A 1U power distribution unit, open below and behind, needs a removable closure that also carries an earth stud; 4,000 a year. With x from the unit's centre, y back from its front face and z up from its underside, the closure slides in from the rear onto lips whose upper face is at z 1.2, between side walls 434.6 mm apart, behind a front wall whose inner face is at y 1.2 and under a top at z 42.4, and ends flush at y 254; the walls turn into the lips with an inside radius of 0.6 mm. M3 screws come up through the lips at y 9, x -108.75, -7.25, 94.25 and 195.75, and at x ±209.5, y 120, 180 and 240; a 5 mm press-in earth stud goes through the rear at x -100, z 21.8, and the lowest part inside hangs at z 3.3.

Floor and rear wall can be one L of sheet, so one sliding piece closes both openings. I use 1.2 mm DC01, punched on a turret, bent twice and powder coated.

The floor is 433 mm wide, which leaves 0.8 mm a side to the walls. The bends into the lips take 0.6 mm of that, so 0.2 mm a side is free for bend errors and paint; an edge that strays 0.2 mm further climbs the curve by only 0.03 mm, and still goes in. The rear wall stops 0.8 mm under the top for the same reason, and its upper edge turns forward in a 15 mm lip that stiffens it.

The screws need thread, and 1.2 mm of sheet gives little more than two turns of M3. Each hole is therefore drawn up into a tapped collar 1.1 mm high, for 2.3 mm of thread. The collars stand at the front and side edges, clear of the parts that hang low. The earth stud presses into a plain 5 mm hole, with the steel round it left bare.

The part in CadQuery (millimetres):

```python
"""Base. Floor and rear wall; it slides in on the shell's lips"""

import cadquery as cq

W, D, H = 437, 254, 43.6
MID = H / 2
T, R = 1.2, 0.6  # sheet and inside bend radius
BEND = T + R
CORNER_GAP, REAR_GAP = 0.4, 0.8  # room for the bends to stray, and for the powder
LIP = 15  # along the rear wall's upper edge
LIP_SCREW = 9  # from the outer face
COLLAR_H = 1.1  # tapped collars
BASE_W = W - 2 * BEND - CORNER_GAP
STUD_D = 5
BASE_STUD_X = -100
ROW_X = 43.5
PAIR_PITCH = 101.5
BASE_SCREWS = ([(ROW_X + (i - 1.5) * PAIR_PITCH, LIP_SCREW) for i in range(4)]
               + [(side * (W / 2 - LIP_SCREW), y) for side in (-1, 1) for y in (120, 180, 240)])

bottom, top = T, H - T - REAR_GAP
base = (
    cq.Workplane("YZ", origin=(-BASE_W / 2, 0, 0))
    .moveTo(BEND, bottom)
    .lineTo(D - BEND, bottom)
    .tangentArcPoint((D, bottom + BEND), relative=False)
    .lineTo(D, top - BEND)
    .tangentArcPoint((D - BEND, top), relative=False)
    .lineTo(D - LIP, top)
    .lineTo(D - LIP, top - T)
    .lineTo(D - BEND, top - T)
    .tangentArcPoint((D - T, top - BEND), relative=False)
    .lineTo(D - T, bottom + BEND)
    .tangentArcPoint((D - BEND, bottom + T), relative=False)
    .lineTo(BEND, bottom + T)
    .close()
    .extrude(BASE_W)
)

collars = (
    cq.Workplane("XY", origin=(0, 0, 2 * T))
    .pushPoints(BASE_SCREWS)
    .circle((3 + T) / 2)
    .extrude(COLLAR_H)
)
screw_holes = (
    cq.Workplane("XY")
    .pushPoints(BASE_SCREWS)
    .circle(3 / 2)
    .extrude(4 * T)
)
stud_hole = (
    cq.Workplane("XZ", origin=(BASE_STUD_X, D, MID))
    .circle(STUD_D / 2)
    .extrude(2 * T)
)

result = base.union(collars).cut(screw_holes).cut(stud_hole)
```
